- Turns a rover's soil drill: the driven gear on its hollow spindle.
- Datum: spindle axis, and the upper bearing's top face, heights upward.
- Spindle: 25 mm, ending near 18 mm, with a flat 12 mm from its axis at 1.2 to 7.2 mm.
- Bearing: inner ring 28.8 mm outside. The fixed housing round it, 48 mm across, ends level with it.
- Pinion: 20 teeth, module 1.5, 20° pressure angle, stainless steel, axis 45 mm away, teeth at 8 to 18 mm. Its 22 mm hub lies below them.
- Deck: underside at 21 mm.
- Duty: 3 N m and up to 60 rpm at the spindle, 5 N m at peak. The motor turns at 120 rpm.
- Dust under a cover, with no regular oiling.
- One gear a year.

Halving 120 rpm takes twice the pinion's teeth, and 40 teeth of module 1.5 also give the 45 mm centres: 1.5 × 60 / 2. The gear is 63 mm across its tips.

At 5 N m the tooth force is 5 / 0.030 = 167 N. On a 10 mm face that is 167 / (10 × 1.5 × 0.39), about 29 MPa at the root. 7075-T6 carries it easily and is light, and the steel pinion takes the more frequent contact. Wear without oil is still to be tested.

A 38 mm hub below the teeth holds an M4 set screw, 4.2 mm up, which bears on the spindle's flat. Under the hub, a 28.6 mm nose, 0.5 mm high, touches only the bearing's inner ring and keeps the hub off the fixed housing.

The blank is turned with its 25 mm bore, the teeth are hobbed, and the screw's hole is tapped last.

The part in build123d (millimetres):

```python
"""Drill gear, about the z axis; the upper bearing's top face lies at z = 310."""

import math
from build123d import *

EDGE = 0.4
BACKLASH = 0.15
PRESSURE_ANGLE = 20
DRILL_MODULE = 1.5
DRILL_TEETH = 40
GEAR_Z = 318
GEAR_FACE = 10
DRILL_GEAR = [(12.5, 310), (14.3, 310), (14.3, 310.5), (19, 310.5), (19, GEAR_Z), (DRILL_MODULE * (DRILL_TEETH + 2) / 2, GEAR_Z), (DRILL_MODULE * (DRILL_TEETH + 2) / 2, GEAR_Z + GEAR_FACE), (12.5, GEAR_Z + GEAR_FACE)]
GEAR_SCREW_Z = 314.2
DOWN = (Align.CENTER, Align.CENTER, Align.MAX)
CUT = Mode.SUBTRACT
WAYS = {"+X": (1, 0, 0), "-X": (-1, 0, 0), "+Y": (0, 1, 0), "-Y": (0, -1, 0), "+Z": (0, 0, 1), "-Z": (0, 0, -1)}
CENTRE = [(0, 0)]


def polar(r, degrees):
    return r * math.cos(math.radians(degrees)), r * math.sin(math.radians(degrees))


def spots(way, at, points=CENTRE):
    """Places on the face that looks along way; points are the two other coordinates, in the order x, y, z."""
    k = "XYZ".index(way[1])
    return [Location(Plane((*p[:k], at, *p[k:]), x_dir=(0, 1, 0) if k == 0 else (1, 0, 0), z_dir=WAYS[way])) for p in points]


def broken(section, edge=EDGE):
    """A half section, anticlockwise, with a chamfer on each square outside corner."""
    points = [Vector(p) for p in section]
    if sum(a.cross(b).Z for a, b in zip(points, points[1:] + points[:1])) < 0:
        points.reverse()
    out = []
    for a, b, c in zip(points[-1:] + points[:-1], points, points[1:] + points[:1]):
        u, v = (b - a).normalized(), (c - b).normalized()
        sharp = b.X > 0 and u.cross(v).Z > 0.99 and min((b - a).length, (c - b).length) >= 3 * edge > 0
        out += [b - u * edge, b + v * edge] if sharp else [b]
    return [(p.X, p.Y) for p in out]


def turned(section, edge=EDGE, mode=Mode.ADD):
    with BuildSketch(Plane.XZ) as half:
        Polygon(*broken(section, edge), align=None)
    revolve(half.sketch.faces(), Axis.Z, mode=mode)


def drill(places, d, depth):
    with Locations(*places):
        Cylinder(d / 2, depth, align=DOWN, mode=CUT)


def involute(angle):
    return math.tan(angle) - angle


def gear_outline(module, teeth):
    """Involute teeth, one of them on +x."""
    pitch, angle = module * teeth / 2, math.radians(PRESSURE_ANGLE)
    base, root, tip = pitch * math.cos(angle), pitch - 1.25 * module, pitch + module
    half = lambda r: math.degrees(math.pi / 2 / teeth - BACKLASH / 2 / pitch + involute(angle) - involute(math.acos(min(base / r, 1))))
    radii = [root, *(max(base, root + 0.2) + (tip - max(base, root + 0.2)) * k / 4 for k in range(5))]
    return [polar(r, n * 360 / teeth + side * half(r)) for n in range(teeth) for side in (-1, 1) for r in radii[::-side]]


section = DRILL_GEAR
teeth = DRILL_TEETH

with BuildPart() as gear:
    turned(section, 0)
    with BuildSketch(Plane.XY.offset(GEAR_Z)):
        Circle(DRILL_MODULE * teeth)
        Polygon(*gear_outline(DRILL_MODULE, teeth), align=None, mode=CUT)
    extrude(amount=GEAR_FACE, mode=CUT)
    drill(spots("-Y", -20, [(0, GEAR_SCREW_Z)]), 4, 20)

result = gear.part
```
